- Closes the battery bay of a 2 m drone and continues its outer form. Opened by hand before every flight.
- Datum: x from the centre plane, y aft from the nose, z up from the ground.
- The bay's sill is level at z 133. The body there is up to 133 mm wide. Behind, the fixed deck ends in a 45 degree slope from y 254 at the sill to y 296 at the back, z 175.
- The nose piece has a slot at y 30, 20.6 mm wide, running down and forward at 45 degrees.
- The sill has two countersunk, tapered sockets at x ±61.5, y 228.
- A spring latch unit with a 27 mm wide flange goes under the back. Its knob stands at x 0, y 286 and moves 8 mm forward to open; its bolt goes under the deck's edge.
- Suction of about 250 Pa in flight, some 9 N in all.
- The battery and its straps reach z 131.
- 25 a year.

The hatch must hold its shape over a long opening and come off in one movement. I print it in PA12 powder, standing on end, which leaves the finest steps on the crown.

The skin is 1 mm. A 1.2 mm flange along the sill and two ring frames, 0.8 mm thick and 7.5 mm deep, stiffen it against the 9 N of suction. The front end is solid and carries a tongue 20 mm wide and 2 mm thick, which hooks into the nose's slanted slot. The hatch then swings down about it or slides in along the 45 degree slope.

Two lugs, 6 mm high, enter the sill's sockets. Their sloping backs draw the hatch home as it closes, and they keep the thin sides from spreading. The latch sits on a flat pad at z 173, 2 mm below the deck's back, located by two pegs, with cheeks beside the housing to bond to.

The part in build123d (millimetres):

```python
"""Front hatch."""

import math
from bisect import bisect
from functools import cache
from build123d import *

BACK = 175  # the flat back, from the front hatch to the stub
BELLY = 18  # the pod stands on two skids of this height
LENGTH = 990
SHOULDER = 0.58  # fullness of the pod's corners; 0.55 is an ellipse
POD = [  # y, half width, belly, back, upper corner (across, up), lower corner (across, up)
    (0, 6, 94, 106, 5.5, 5.5, 5.5, 5.5),
    (3, 16, 84, 115, 14.5, 14, 14.5, 14.5),
    (11, 27.5, 70, 127, 24, 25, 24, 26),
    (22, 36.5, 58, 136, 30, 33, 30, 35),
    (44, 46.5, 44, 148, 34, 40, 35, 44),
    (64, 52, 36, 155, 35, 42, 37, 47),
    (90, 56.5, 28.5, 160.5, 35, 42, 38, 48),
    (128, 61, 22.5, 166, 34, 41, 38, 47),
    (170, 64, 19.3, 170, 32, 38, 38, 45),
    (230, 66.5, BELLY, 173.5, 29, 33, 37, 42),
    (296, 67, BELLY, BACK, 27, 30, 36, 40),
    (460, 67, BELLY, BACK, 27, 30, 36, 40),
    (586, 63, 29, BACK, 25, 27, 33, 37),
    (646, 59, 41, BACK, 23, 25, 31, 34),
    (710, 52, 56, BACK, 21, 22, 27, 30),
    (787, 43, 76, BACK, 18, 19, 22, 24),
    (880, 32, 99, BACK, 13, 14, 16, 17),
    (977, 20, 123, BACK, 5, 5, 9, 9),
    (LENGTH, 18, 125, BACK, 5, 5, 8, 8),
]
SIDES = (1, -1)  # port, starboard
SKIN = 0.8  # thickness of the two ring frames
FRAME, FRAME_W = 1.2, 7.5  # thickness of the flange along the sill; depth of flange and ring frames from the outside
PLAY = 0.3  # of a tube, rod or peg in its printed hole
LEAD_IN = 0.4
PEG_D, PEG_L = 3, 4
LAP_GAP = 0.15
FORE_END = 300  # the forebody's loft runs on under the hatch's slope
SILL_Z = 133
HATCH_END = 296
HATCH_GAP = 1.5
HATCH_WAY = Vector(0, 1, 1).normalized()  # the front hatch leaves along its slope, or swings up about its tongue
TONGUE_Y, TONGUE_W, TONGUE_T, TONGUE_L = 30, 20, 2, 6
HATCH_LUGS, LUG_L, LUG_T, LUG_H = [(way * 61.5, 228, SILL_Z) for way in SIDES], 8, 3, 6
LID_Y = 448
LID_L = 244
KNOB_D = 7
FRONT_SLOT = 41
LATCH_PAD, LATCH_W, LATCH_FLANGE, LATCH_BACK, LATCH_FRONT = 2, 17, 27, -38, 2  # the housing: its seat under the back, widths, ends
BOLT_NOSE_W = 7
BOLT_NOSE = 12.3
BOLT_H = 6
BOLT_PLAY = 0.2
BOLT_TOP = -LATCH_PAD - BOLT_PLAY
BOLT_FOOT = BOLT_TOP - BOLT_H
HATCH_LIP = 1.8
LATCH_PEGS = [(way * 10.5, -12) for way in SIDES]
LID_KNOB, FRONT_KNOB = 9.5, 10  # from a knob to the end of the centre hatch, and to the edge of the deck
LATCH_REACH = LID_L / 2 - LID_KNOB
LATCHES = [Pos(0, HATCH_END - FRONT_KNOB, BACK), Pos(0, LID_Y - LATCH_REACH, BACK) * Rot(0, 0, 180), Pos(0, LID_Y + LATCH_REACH, BACK)]


def between(rows, at):
    """The row at that place, on smooth curves through the given rows that never overshoot them."""
    k = min(max(bisect([r[0] for r in rows], at) - 1, 0), len(rows) - 2)
    rate = lambda j, i: (rows[j + 1][i] - rows[j][i]) / (rows[j + 1][0] - rows[j][0])

    def slope(j, i):
        p, q = rate(max(j - 1, 0), i), rate(min(j, len(rows) - 2), i)
        return 2 * p * q / (p + q) if p * q > 0 else 0

    h = rows[k + 1][0] - rows[k][0]
    t = (at - rows[k][0]) / h
    return (at, *((1 + 2 * t) * (1 - t) ** 2 * rows[k][i] + t * (1 - t) ** 2 * h * slope(k, i) + t * t * (3 - 2 * t) * rows[k + 1][i]
                  + t * t * (t - 1) * h * slope(k + 1, i) for i in range(1, len(rows[0]))))


def steps(start, end, count, crowd=1.0):
    """Places from start to end; crowd over 1 sets them closer at the start."""
    return [start + (end - start) * (k / (count - 1)) ** crowd for k in range(count)]


def pod_row(y, inset=0.0):
    """Half width, belly, back and corners of the pod, that far inside its skin."""
    rooted = [(math.sqrt(r[0] + 0.4), *r[1:]) for r in POD]
    at = lambda v: between(rooted, math.sqrt(v + 0.4))[1:]
    row, ahead = at(y), at(y + 0.1)
    side, low, high = (inset * math.hypot(1, (ahead[i] - row[i]) / 0.1) for i in range(3))
    corners = [max(size - less, 1.5) for size, less in zip(row[3:], (side, high, side, low))]
    return (row[0] - side, row[1] + low, row[2] - high, *corners)


def pod_section(y, inset=0.0):
    """The pod's outline across y: flat back, sides and belly, and four full corners."""
    w, z0, z1, ta, tb, ba, bb = pod_row(y, inset)
    corners = [((w - ta, z1), (w, z1), (w, z1 - tb)), ((w, z0 + bb), (w, z0), (w - ba, z0)),
               ((ba - w, z0), (-w, z0), (-w, z0 + bb)), ((-w, z1 - tb), (-w, z1), (ta - w, z1))]
    corners = [[Vector(x, y, z) for x, z in corner] for corner in corners]
    edges = []
    for k, (a, tip, b) in enumerate(corners):
        edges += [Edge.make_line(corners[k - 1][2], a), Edge.make_bezier(a, a + (tip - a) * SHOULDER, b + (tip - b) * SHOULDER, b)]
    return Wire(edges)


@cache
def pod(y0, y1, inset=0.0):
    """The pod from y0 to y1; with inset, the room inside a wall of that thickness."""
    places = steps(y0, y1, 8 + round((y1 - y0) / 30), 1.8) if y0 < 20 else steps(y0, y1, 3 + round((y1 - y0) / 45))
    return Solid.make_loft([pod_section(y, inset) for y in places])


def block(x0, x1, y0, y1, z0=-30, z1=200):
    return Solid.make_box(x1 - x0, y1 - y0, z1 - z0, Plane((x0, y0, z0)))


def slab(y0, y1, z0=-30, z1=200):
    """All between two stations of the fuselage."""
    return block(-200, 200, y0, y1, z0, z1)


def rod(d, start, end):
    way = Vector(end) - Vector(start)
    return Solid.make_cylinder(d / 2, way.length, Plane(start, z_dir=way))


def peg(at, way, length=PEG_L):
    """A locating peg with a lead-in, rooted 0.6 behind its face."""
    at, way = Vector(at), Vector(way).normalized()
    tip = Solid.make_cone(PEG_D / 2, PEG_D / 2 - LEAD_IN, LEAD_IN, Plane(at + way * (length - LEAD_IN), z_dir=way))
    return rod(PEG_D, at - way * 0.6, at + way * (length - LEAD_IN)).fuse(tip)


def canopy(above=0.0, ahead=0.0):
    """All over the sill and ahead of the slope that ends the front hatch."""
    z0, z1 = SILL_Z + above, BACK + 10
    y = lambda z: HATCH_END - (BACK - z) - ahead
    return Solid.extrude(Face(Wire.make_polygon([(-200, -5, z0), (-200, y(z0), z0), (-200, y(z1), z1), (-200, -5, z1)])), (400, 0, 0))


def with_shell(outer, room, frames, opening):
    """A shell: the outer body less its room; what frames covers stays as a ring round the opening."""
    with BuildPart() as cells:
        add(room)
        add(frames, mode=Mode.SUBTRACT)
    with BuildPart() as shell:
        add(outer)
        add(cells.part, mode=Mode.SUBTRACT)
        add(opening, mode=Mode.SUBTRACT)
    return shell.part


def tongue(play=0.0):
    """The front hatch's slanted tongue; with play, its slot."""
    plane = Plane((0, TONGUE_Y, SILL_Z), x_dir=(1, 0, 0), z_dir=-HATCH_WAY)
    w, t = TONGUE_W + 2 * play, TONGUE_T + play
    return block(-w / 2, w / 2, -t / 2, t / 2, -1.5 - 4 * play, TONGUE_L + 8 * play).moved(plane.location)


def hatch_lug(at, play=0.0, flare=0.0):
    """A tapered lug of the front hatch, upright in front; its sloping back draws the hatch home. With play and flare, its countersunk socket."""
    def level(z, more=0.0):
        w, y0, y1 = LUG_T / 2 + z / 8 + play + more, -z / 12 - play - more, LUG_L + z + play + more
        return Wire.make_polygon([Vector(at) + (x, y, z) for x, y in ((-w, y0), (w, y0), (w, y1), (-w, y1))])

    return Solid.make_loft([level(0.6, 1.4 * flare), level(-1.5), level(-LUG_H)] if flare else [level(0.6), level(-LUG_H)], True)


def latch_seat(place, front):
    """The flat pad under a hatch, with the pegs that locate a latch."""
    return [block(-LATCH_FLANGE / 2, LATCH_FLANGE / 2, LATCH_BACK, front, -LATCH_PAD, -0.95).moved(place),
            *(peg((x, y, -LATCH_PAD), (0, 0, -1), 2).moved(place) for x, y in LATCH_PEGS)]


def latch_slot(place, length):
    with BuildPart() as slot:
        with BuildSketch(Plane.XY.offset(1)):
            with Locations((0, KNOB_D / 2 + PLAY - length / 2)):
                SlotOverall(length, KNOB_D + 2 * PLAY, rotation=90)
        extrude(amount=-LATCH_PAD - 1.2)
    return slot.part.moved(place)


@cache
def make_front_hatch():
    """The long canopy: a tongue at the nose, two lugs in the sill and a latch at its rear edge."""
    skin = (pod(0, FORE_END) & canopy(0, HATCH_GAP)) & slab(0, HATCH_END - HATCH_GAP - HATCH_LIP)
    room = pod(3, FORE_END, 1.0) & canopy(FRAME, HATCH_GAP + 1.7)
    shell = with_shell(skin, room, [slab(0, TONGUE_Y + 4), *(slab(y, y + SKIN) for y in (120, 200))], pod(TONGUE_Y + 6, FORE_END + 5, FRAME_W))
    with BuildPart() as hatch:
        add(shell)
        add(block(-LATCH_FLANGE / 2 - 1, LATCH_FLANGE / 2 + 1, -2.6, 6.4, BOLT_FOOT, -0.6).moved(LATCHES[0]) & canopy(0, HATCH_GAP + 0.4))  # cheeks, bonded to the housing
        add([block(-w / 2, w / 2, -10, end, -12, -LATCH_PAD).moved(LATCHES[0])
             for w, end in ((LATCH_W + 2 * LAP_GAP, LATCH_FRONT + LAP_GAP), (BOLT_NOSE_W + 2 * PLAY, BOLT_NOSE))], mode=Mode.SUBTRACT)
        add([tongue(), *latch_seat(LATCHES[0], 6.2), *(hatch_lug(at) for at in HATCH_LUGS)])
        add(latch_slot(LATCHES[0], FRONT_SLOT), mode=Mode.SUBTRACT)
    return hatch.part


result = make_front_hatch()
```
